This upright stands at the end wall of a robot carrier. It holds up the deck and takes the screws of the wall's covers. Heights are from the top of the steel floor plate on which it stands.

- The deck's underside lies at 346.96 mm and rests on the post.
- M4 screws come in from outside on the post's centre line: at 15 and 128 mm for the lower cover, at 172 and 313 mm for the upper panel. Their ends reach up to 12.1 mm behind the post's front face.
- The covers come off often for service.

Deck, recess and a crate weigh about 55 kg on four posts. If the deck rocks, two posts carry it all, 270 N each. Rain can get behind the covers. We build 60 vehicles a year with four posts each, so 240.

Strength hardly matters: 270 N on a 25.4 mm box tube with 189 mm² of metal is 1.4 MPa. What sets the section is the screws. A 2.1 mm wall holds only three turns of an M4 thread, too few for covers that come off often. So the front wall gets four 6 mm holes for blind rivet nuts, at 15, 128, 172 and 313 mm. These are 10.5 mm long, and the 21.2 mm of room inside takes both nut and screw end.

The tube is mild steel, to weld to the floor plate. It is sawn to 346.96 mm, so that the deck lands on its end. The holes go through the front wall only. The rivet nuts are set after painting, which keeps their threads clean.

The model, in build123d:

```python
"""End post."""

from build123d import *

RIVET_NUT = {4: (6, 10.5), 5: (7, 11.5)}  # flush rivet nuts: hole, length
FLOOR_Z = 330
DECK_Z = 680
DECK_T = 3.04
UNDER_DECK = DECK_Z - DECK_T
END_SCREW_Z = (502, 643)
LOW_SCREW_Z = (345, 458)
RAIL = 25.4
RAIL_WALL = 2.1
TUBE_R = 3
DOWN = (Align.CENTER, Align.CENTER, Align.MAX)


def drill(d, depth):
    """A hole down from each current place."""
    Cylinder(d / 2, depth, align=DOWN, mode=Mode.SUBTRACT)


def box_section(w, h):
    with BuildSketch() as section:
        RectangleRounded(w, h, TUBE_R)
        RectangleRounded(w - 2 * RAIL_WALL, h - 2 * RAIL_WALL, TUBE_R - RAIL_WALL, mode=Mode.SUBTRACT)
    return section.sketch


w = RAIL
h = RAIL
length = UNDER_DECK - FLOOR_Z
front = [(0, z - FLOOR_Z) for z in (*LOW_SCREW_Z, *END_SCREW_Z)]
below = ()
d = RIVET_NUT[4][0]

with BuildPart() as tube:
    extrude(box_section(w, h), length)
    if front:
        with Locations(Plane.XZ.offset(h / 2)), Locations(list(front)):
            drill(d, 2 * RAIL_WALL)
    if below:
        with Locations([Plane((-w / 2, y, z), z_dir=(-1, 0, 0)).location for y, z in below]):
            drill(d, 2 * RAIL_WALL)

result = tube.part
```
